An outdoor transformer needs three earthing points, one on the tank for the site's earth lug and two for the copper strap that bonds the cover to the tank, or 900 a year. Each stands on a flat mild-steel wall, 6.35 to 7.94 mm thick, that holds oil behind it and must not be pierced; the lug or the 4 mm strap lies on the point's outer face under an M12 bolt, which at the strap is 20 mm long with a 3 mm washer. The contact must stay sound for decades in rain without care, and carry a fault current of 26 kA for 0.7 s.

A good earth contact needs bare metal, and bare mild steel would rust under the lug. The boss is therefore stainless steel, and its face is kept free of the tank's paint.

It is a 25 mm length of 38.1 mm bar, parted off and welded to the wall. The M12 thread is 17 mm deep, and the strap's bolt uses 20 − 4 − 3 = 13 mm of it. With the core hole's run-out and point the drilling ends 23 mm down, so almost 2 mm of solid steel is left and the tank's wall stays whole. The hole is drilled and tapped after welding, which could otherwise distort the thread.

Where the hole is empty below the bolt, 1,140 − 113 = 1,027 mm² carries the fault current at 26,000 / 1,027 = 25.3 A/mm². Stainless steel has some 0.00072 Ω·mm and takes 0.004 J/mm³ per kelvin, so with no heat lost it warms there by 0.00072 × 25.3² × 0.7 / 0.004 = 80 K in 0.7 s. On the cover, which the oil can heat to 100 °C, that makes 180 °C, within the 200 °C that handbooks allow bare copper in a short circuit. Thinner bar gets too hot: 28.575 mm would leave 528 mm² and warm by 300 K, and even 34.925 mm would leave 845 mm² and warm by 120 K, to 220 °C. The thick bar needs room on the tank, where the strap's boss sits just above the fin wall. The tank's designer is asked to set that boss 4 mm higher, so that its weld stays clear of the fin wall's, and the strap's designer to move the strap's lower hole up by the same 4 mm. The heating in 0.7 s is still to be tested.

The model, in FreeCAD:

```python
"""Earth boss."""

import FreeCAD as App
import Part
from FreeCAD import Vector

MOUTH = 0.25  # chamfer beyond an inside thread
DRILL_POINT = 0.3  # its height, in diameters
EARTH_D, EARTH_L, EARTH_THREAD = 38.1, 25, 12
EARTH_DEPTH, EARTH_CORE, EARTH_RUN_OUT = 17, 10.2, 3


def turned(corners):
    """A round piece through corners (r, z)."""
    points = [Vector(r, 0, z) for r, z in corners]
    face = Part.Face(Part.makePolygon(points + points[:1]))
    return face.revolve(Vector(0, 0, 0), Vector(0, 0, 1), 360)


def tapped(depth, m, core, run_out):
    """A blind hole from z = 0 downward: countersink, thread, and the core hole under it."""
    r, floor = m / 2, depth + run_out
    return turned([(0, 0), (r + MOUTH, 0), (r, -MOUTH), (r, -depth), (core / 2, -depth), (core / 2, -floor), (0, -floor - DRILL_POINT * core)])


part = Part.makeCylinder(EARTH_D / 2, EARTH_L)
part = part.makeChamfer(1, [e for e in part.Edges if e.CenterOfMass.z > EARTH_L - 0.01])
hole = tapped(EARTH_DEPTH, EARTH_THREAD, EARTH_CORE, EARTH_RUN_OUT)
part = part.cut(hole.translated(Vector(0, 0, EARTH_L)))  # M12, for the bolt of an earthing lug or strap

result = part
Part.show(result)
```
